- Joins two side ribs on a column's base plate and props the column's front or rear wall. One part for both places, 120 a year.
- The side ribs' inner faces are 600 mm apart; they are 80 high, and the wall's lower edge sits level with their tops.
- The front wall is 25 thick, the rear wall 12.
- Room on the plate, measured from the wall's middle. Front: 54 mm outward and 62 inward, to screw washers. Rear: 29 mm outward, to a pin collar, and 54 inward, to washers.
- Load: the front wall may press down with 15 kN.
- The column is stress relieved before its seats are machined.

The height of 80 and the length of 600 come from the side ribs, so width and wall are what I choose. A tube does better than a solid bar here: it has two upright walls under the column and weighs far less.

I take S235 tube, 60 x 80 with 5 mm walls, sawn square. At the rear it is set 4 mm inward of the wall's middle, so it reaches 26 outward and clears the pin collar by 3. The washers stay at least 20 mm away, so the screws can be reached.

The wall stands on the tube's top between its sides. If 15 kN spreads over 600 mm, that is 25 N per mm on a 55 mm span. Taken as simply supported, the 5 mm top bends at 82 MPa, well within S235. The tube's stiff corners reduce it.

The side ribs close both ends once the tube is welded in, so it has a 10 mm vent through one upright wall, at mid-length and mid-height. Without it, at about 600 °C in the stress relief the trapped air would reach some three times its pressure at room temperature and could burst a weld. The vent stays open until the column has been stress relieved. At the rear it faces inward, away from the pin collar; at the front either way will do.

The part in build123d (millimetres):

```python
"""Cross rib."""

from build123d import *

RIB_X = 335
RIB_W = 70
RIB_H = 80
CROSS_RIB_W = 60
CROSS_RIB_WALL = 5
CROSS_RIB_R = 8
VENT_D = 10  # lets the hot air out during welding and stress relief


def tube_section(w, h, wall, r):
    with BuildSketch() as section:
        RectangleRounded(w, h, r)
        RectangleRounded(w - 2 * wall, h - 2 * wall, r - wall, mode=Mode.SUBTRACT)
    return section.sketch


CROSS_RIB_L = 2 * RIB_X - RIB_W

with BuildPart() as part:
    extrude(Plane.YZ * tube_section(CROSS_RIB_W, RIB_H, CROSS_RIB_WALL, CROSS_RIB_R), CROSS_RIB_L / 2, both=True)
    with Locations((0, CROSS_RIB_W / 2, 0)):  # through one upright wall only
        Cylinder(VENT_D / 2, 2 * CROSS_RIB_WALL, rotation=(90, 0, 0), mode=Mode.SUBTRACT)

result = part.part
```
